- Needed: 20 a year, two per rover. It closes one end of the body and carries a wheel's bearings and motor.
- Datum: the gearhead's mounting face on the axle, outward positive.
- Gearhead: 16 mm across, 6 mm pilot, two M2 threads on a 10 mm circle, above and below the axle. Its coupling (12 mm) has a set screw at 7.25, tightened from the side after fitting; an M5 × 5 plug, set in sealant, then closes the way in.
- Bearings: 16 × 5 from 14 to 19, sliding, pushed outward by a 15.6 mm wave washer 0.9 high; 19 × 6 from 24 to 30, clamped through a 0.5 shim by the 1.4 long spigot of a seal retainer, which stands 0.3 off this part and has three M2 screws on a 23.5 mm circle.
- Wheel: turns round this part with a 30 mm bore from 18.5 to 36; inner face at 7.
- Body: 64 × 48, corners 12.5 × 45°, centre 2 above the axle. Covers 2 thick, M2 screws at -3.5, two to a facet, 13 apart on the upright facets and 11.5 on the sloping ones, with a 1.5 thick gasket inboard of them; roof and floor 2.5 thick, M2.5 threads at ±10 across, 5.5 under their outer faces.
- Load: 400 N on each bearing, opposed, with 100 N inward along the axle. Abrasive dust.

Motor, bearings and body must line up on one axis, so one piece of 6061-T6 locates them all. It is turned first, then milled to the octagon.

The boss reaches 31.6 mm out from the gearhead's face. Its bores widen outward: 14.2, 16, 16.8 and 19 mm. Both bearing seats can therefore be bored from the open end. The step to 16 mm backs the wave washer; the step to 19 mm stops the clamped bearing and touches only its outer ring.

A 29 mm collar leaves 0.5 mm of radial gap to the wheel and has room for the retainer's screws. Behind it the boss thins to 24 mm. A 2.5 mm web holds the gearhead, and an M5 port in the neck reaches the set screw.

The octagonal rim is 2.5 mm thick. Inside it, a 4 mm land seats the covers on metal. The next 2 mm lie 1 mm lower, for their gasket. The cover threads are blind, so dust can't follow their screws inside. The four M2.5 screws of roof and floor pass right through the plate, so thread locker must seal under their heads.

CAD program (build123d, mm):

```python
"""End plate. z = 0 is the rim's outer face, 2 mm outward of the gearhead's mounting face; the bearing boss stands out into the wheel.

The axle is the z axis and y is up. Names that end in _X count along the axle from the middle of the rover."""

import math
from build123d import *

WHEEL_TURN = (257, 252.5)  # angle of the coupling's set screw as fitted, on the left and right end plate; the port lies midway, to suit both
LEAD_IN = 0.3
BODY_L = 114
BODY_D = 64
BODY_H = 48
BODY_CORNER = 12.5
BODY_RISE = 2  # middle of the body over the axle
FLANGE_T = 2.5  # rim of the end plate
LEDGE_W = 6  # ring that carries covers and decks
LEDGE_T = 5.5
LAND_W = 4  # the ledge's outer step, on which the covers seat metal to metal at every screw
LAND_RELIEF_D = 2.5  # a screw's thread begins under the land, clear of its edge
LEDGE_HOLE_DEPTH = 4.3  # blind, so that no screw passes the gasket by
COVER_T = 2
GASKET_GAP = 1  # depth of its rebates, which squeeze it by a third however tight the screws are
DECK_T = 2.5
DECK_SCREW_Y = 10
DECK_SCREW_DEPTH = 5.5  # under the deck's outer face
POCKET_R = 4.5
COVER_SCREW_X = 51.5
FRONT_SCREW_PITCH = 13
CORNER_SCREW_PITCH = 11.5
M2_CLEAR = 2.2
M25_CLEAR, M25_SINK = 2.7, 5.6
MOTOR_X = 55  # the gearhead's face
MOTOR_PILOT_D = 6
MOTOR_PCD = 10
MOTOR_SHAFT_L = 9.5
MOTOR_RECESS_D = 16.5
MOTOR_WEB = 2.5
COUPLING_ROOM_D = 14.2  # also for the heads of the motor screws; its rim seats the wave washer
COUPLING_HUB_L = 4.5
DISC_T = 2
DISC_FLOAT = 0.3
COUPLING_X = MOTOR_X + MOTOR_SHAFT_L - COUPLING_HUB_L  # the hub is flush with the end of the gearhead's shaft
DISC_X = COUPLING_X + COUPLING_HUB_L + DISC_FLOAT
SHAFT_X = DISC_X + DISC_T + DISC_FLOAT  # face of the wheel shaft's head
SHAFT_HEAD_L = 1.5
SHOULDER_L = 0.4
FIXED_OD = 19
FIXED_W = 6
FLOATING_OD = 16
FLOATING_W = 5
ABUTMENT_D = 16.8  # the boss's shoulder and the retainer's spigot bear on the 698's outer ring only
WAVE_H = 0.9
SPACER_L = 5  # the middle of the tread lies between the bearings
FLOATING_X = SHAFT_X + SHAFT_HEAD_L + SHOULDER_L
WAVE_X = FLOATING_X - WAVE_H
SPACER_X = FLOATING_X + FLOATING_W
FIXED_X = SPACER_X + SPACER_L
SLEEVE_X = FIXED_X + FIXED_W
SHIM_T = 0.5
SPIGOT_X = SLEEVE_X + SHIM_T
SPIGOT_L = 1.4
RETAINER_GAP = 0.3
BOSS_D, BOSS_X = 29, SPIGOT_X + SPIGOT_L - RETAINER_GAP
NECK_D, COLLAR_L = 24, 8  # the boss is thinner behind the collar that takes the retainer's screws
RETAINER_PCD, RETAINER_SCREWS, RETAINER_HOLE_DEPTH = 23.5, 3, 5.5
SET_SCREW_X = COUPLING_X + COUPLING_HUB_L / 2
PORT_D = 5
PORT_TURN = sum(WHEEL_TURN) / 2
UNDER_BASE = (Align.CENTER, Align.CENTER, Align.MAX)


def polar(radius, degrees):
    return radius * math.cos(math.radians(degrees)), radius * math.sin(math.radians(degrees))


def inset_corner(depth):
    """Leg of the body's corner facet on an outline that lies so deep under the skin."""
    return BODY_CORNER - depth * (2 - math.sqrt(2))


def octagon(depth=0):
    """The body's section, so deep under the skin."""
    with BuildSketch() as section:
        Rectangle(BODY_D - 2 * depth, BODY_H - 2 * depth)
        chamfer(section.vertices(), inset_corner(depth))
    return section.sketch


def facet_screws():
    """The six screws at one end of a cover: height over the middle of the body, distance out from it, tilt of the facet."""
    places = [(side * FRONT_SCREW_PITCH / 2, BODY_D / 2, 0) for side in (-1, 1)]
    for side in (-1, 1):
        for way in (-1, 1):
            up, out = polar(way * CORNER_SCREW_PITCH / 2, -45)
            places.append((side * ((BODY_H - BODY_CORNER) / 2 + up), (BODY_D - BODY_CORNER) / 2 + out, side * 45))
    return places


LEDGE_SCREWS = [Plane((side * out, BODY_RISE + up, COVER_SCREW_X - BODY_L / 2), z_dir=(*polar(1, 90 - side * (90 - tilt)), 0)).location
                for side in (-1, 1) for up, out, tilt in facet_screws()]
DECK_SCREWS = [(i * DECK_SCREW_Y, BODY_RISE + j * (BODY_H / 2 - DECK_SCREW_DEPTH)) for j in (-1, 1) for i in (-1, 1)]
MOTOR_SCREWS = [(0, side * MOTOR_PCD / 2) for side in (-1, 1)]
PORT = Plane((*polar(NECK_D / 2, PORT_TURN), SET_SCREW_X - BODY_L / 2), z_dir=(*polar(1, PORT_TURN), 0)).location
RETAINER_HOLES = [polar(RETAINER_PCD / 2, 90 + 360 / RETAINER_SCREWS * k) for k in range(RETAINER_SCREWS)]


def ledge_section(depth):
    """The ring on an end plate, with its facets so deep under the skin; the decks lie on its top and bottom."""
    with BuildSketch() as section:
        with Locations((0, BODY_RISE)):
            Rectangle(BODY_D - 2 * depth, BODY_H - 2 * DECK_T)
        chamfer(section.vertices(), inset_corner(depth) + depth - DECK_T)
    return section.sketch


def ledge_pocket():
    with BuildSketch() as section:
        with Locations((0, BODY_RISE)):
            add(octagon(COVER_T + GASKET_GAP + LEDGE_T))
        fillet(section.vertices(), POCKET_R)
    return section.sketch


def boss_bore():
    """Outline (diameter, x) of the boss's bore from the motor outward: room for the coupling, seat of the floating bearing, shoulder and seat of the fixed one."""
    return [(COUPLING_ROOM_D, MOTOR_X + MOTOR_WEB), (COUPLING_ROOM_D, WAVE_X), (FLOATING_OD, WAVE_X), (FLOATING_OD, SPACER_X + LEAD_IN),
            (ABUTMENT_D, SPACER_X + 1), (ABUTMENT_D, FIXED_X), (FIXED_OD, FIXED_X), (FIXED_OD, BOSS_X - LEAD_IN), (FIXED_OD + 2 * LEAD_IN, BOSS_X)]


face = BODY_L / 2
with BuildPart() as plate:
    extrude(Pos(0, BODY_RISE) * octagon(), -FLANGE_T)
    extrude(ledge_section(COVER_T), -FLANGE_T - LAND_W)  # land for the covers
    extrude(ledge_section(COVER_T + GASKET_GAP), -FLANGE_T - LEDGE_W)  # rebate for their gaskets
    extrude(Pos(0, 0, -FLANGE_T) * ledge_pocket(), -LEDGE_W, mode=Mode.SUBTRACT)
    with BuildSketch(Plane.XZ):
        Polygon(*[(d / 2, x - face) for d, x in (
            (0, face), (NECK_D, face), (NECK_D, BOSS_X - COLLAR_L), (BOSS_D, BOSS_X - COLLAR_L), (BOSS_D, BOSS_X - LEAD_IN),
            (BOSS_D - 2 * LEAD_IN, BOSS_X), (0, BOSS_X))], align=None)
    revolve(axis=Axis.Z)
    with BuildSketch(Plane.XZ):
        Polygon(*[(d / 2, x - face) for d, x in (
            (0, face - FLANGE_T), (MOTOR_RECESS_D, face - FLANGE_T), (MOTOR_RECESS_D, MOTOR_X), (MOTOR_PILOT_D + 2 * LEAD_IN, MOTOR_X),
            (MOTOR_PILOT_D, MOTOR_X + LEAD_IN), (MOTOR_PILOT_D, MOTOR_X + MOTOR_WEB), *boss_bore(), (0, BOSS_X))], align=None)
    revolve(axis=Axis.Z, mode=Mode.SUBTRACT)
    with Locations(*[(x, y, MOTOR_X + MOTOR_WEB - face) for x, y in MOTOR_SCREWS]):
        Hole(M2_CLEAR / 2, MOTOR_WEB)
    with Locations(*[(x, y, BOSS_X - face) for x, y in RETAINER_HOLES]):
        Cylinder(1, RETAINER_HOLE_DEPTH, align=UNDER_BASE, mode=Mode.SUBTRACT)  # M2
    with Locations(PORT):
        Cylinder(PORT_D / 2, NECK_D / 2, align=UNDER_BASE, mode=Mode.SUBTRACT)  # M5
    with Locations(*DECK_SCREWS):
        CounterSinkHole(M25_CLEAR / 2, M25_SINK / 2, FLANGE_T + LEDGE_W, 90)
    with Locations(*LEDGE_SCREWS), Locations((0, 0, -COVER_T - GASKET_GAP)):
        CounterSinkHole(1, LAND_RELIEF_D / 2, LEDGE_HOLE_DEPTH, 118)  # M2, under a drilled relief

result = plate.part
```
